A grease-filled drive pocket in a rotary stage's housing needs closing, to keep lab dust out. The closure goes on last, with the table already in place. Millimetres from the table axis, in the housing face.
- Housing outline: x -25 to 19.5 for y -47.5 to -19.5; beyond that x ±19.5.
- Pocket: x -18.3 to 18.5, y -46.3 to -14, with a bay 22 wide that runs on past the hub to y -2. An 11 mm slot at y -33.5 runs out to x -25; a neighbour's key fills it as far as x -23.2.
- The table, 39 across, turns 1.5 below the housing face. Its hub, 20 across, reaches up past that face.
- A mounting bolt with a 5.5 head passes at (16, -16).
- M2 threads at (17.1, -21.3), (-21, -21.7) and (-21, -45.3).
- No load except handling; 400 a year.

Only 1.5 mm is free between housing and table, and the piece has to slide in sideways. A flat 1 mm sheet of 5052-H32 leaves 0.5 mm to the turning table. It is laser-cut, drilled, countersunk and anodised, so it needs no tool of its own.

Nothing may stand out below it. An ordinary countersunk M2 head is 1.2 mm high, more than the sheet, so the countersinks suit thin heads, 3 mm across and 0.5 high.

The outline stays 0.2 mm inside the housing's edges and stops at x -23.2, where the key takes over. Toward the axis it ends at y -11, 1 mm clear of the hub, so the bay stays open there, behind the table. A notch with a 3 mm radius about (16, -16) lets the bolt's head pass with 0.25 mm to spare.

The model, in FreeCAD:

```python
"""Lid. Its origin is on the table axis, in the underside that looks at the table; the top, z = 1, lies against the housing face."""

import math

import FreeCAD as App
import Part
from FreeCAD import Vector

SCREW_Y = -33.5
CLEARANCE = {2: 2.2, 2.5: 2.7, 2.6: 2.9, 3: 3.4}
SUNK_HEAD = 3                              # thin countersunk M2 screws
HOUSING_HALF = 19.5
DRIVE_W = 28
DRIVE_NEAR, DRIVE_FAR = SCREW_Y + DRIVE_W / 2, SCREW_Y - DRIVE_W / 2
STEP_R = 1
BOLT_SQUARE = 32
LID_T = 1
LID_INSET = 0.2
LID_X = -23.2
LID_NEAR = -11
LID_NOTCH = 3
LID_SCREWS = [(17.1, -21.3), (-21, -21.7), (-21, -45.3)]


def outline(corners):
    """A polygon from corners (x, y, radius)."""
    points = [Vector(x, y, 0) for x, y, r in corners]
    arcs = []
    for i, (x, y, r) in enumerate(corners):
        p = points[i]
        back = (points[i - 1] - p).normalize()
        ahead = (points[(i + 1) % len(points)] - p).normalize()
        half = back.getAngle(ahead) / 2
        reach = r / math.tan(half)
        middle = p + (back + ahead).normalize() * (r / math.sin(half) - r)
        arcs.append((p + back * reach, middle, p + ahead * reach))
    edges = []
    for i, (start, middle, end) in enumerate(arcs):
        edges.append(Part.Arc(start, middle, end).toShape())
        edges.append(Part.LineSegment(end, arcs[(i + 1) % len(arcs)][0]).toShape())
    return Part.Face(Part.Wire(edges))


LID_OUTLINE = [
    (LID_X, DRIVE_FAR + LID_INSET, 1), (HOUSING_HALF - LID_INSET, DRIVE_FAR + LID_INSET, 1),
    (HOUSING_HALF - LID_INSET, -BOLT_SQUARE / 2 - LID_NOTCH, 0.5), (BOLT_SQUARE / 2 - LID_NOTCH, -BOLT_SQUARE / 2 - LID_NOTCH, 3),
    (BOLT_SQUARE / 2 - LID_NOTCH, LID_NEAR, 1), (-HOUSING_HALF + LID_INSET, LID_NEAR, 1),
    (-HOUSING_HALF + LID_INSET, DRIVE_NEAR - LID_INSET, STEP_R), (LID_X, DRIVE_NEAR - LID_INSET, 1)]

lid = outline(LID_OUTLINE).extrude(Vector(0, 0, LID_T))
for x, y in LID_SCREWS:
    lid = lid.cut(Part.makeCylinder(CLEARANCE[2] / 2, LID_T + 2, Vector(x, y, -1)))
    lid = lid.cut(Part.makeCone(SUNK_HEAD / 2, 0, SUNK_HEAD / 2, Vector(x, y, 0)))

result = lid
Part.show(result)
```
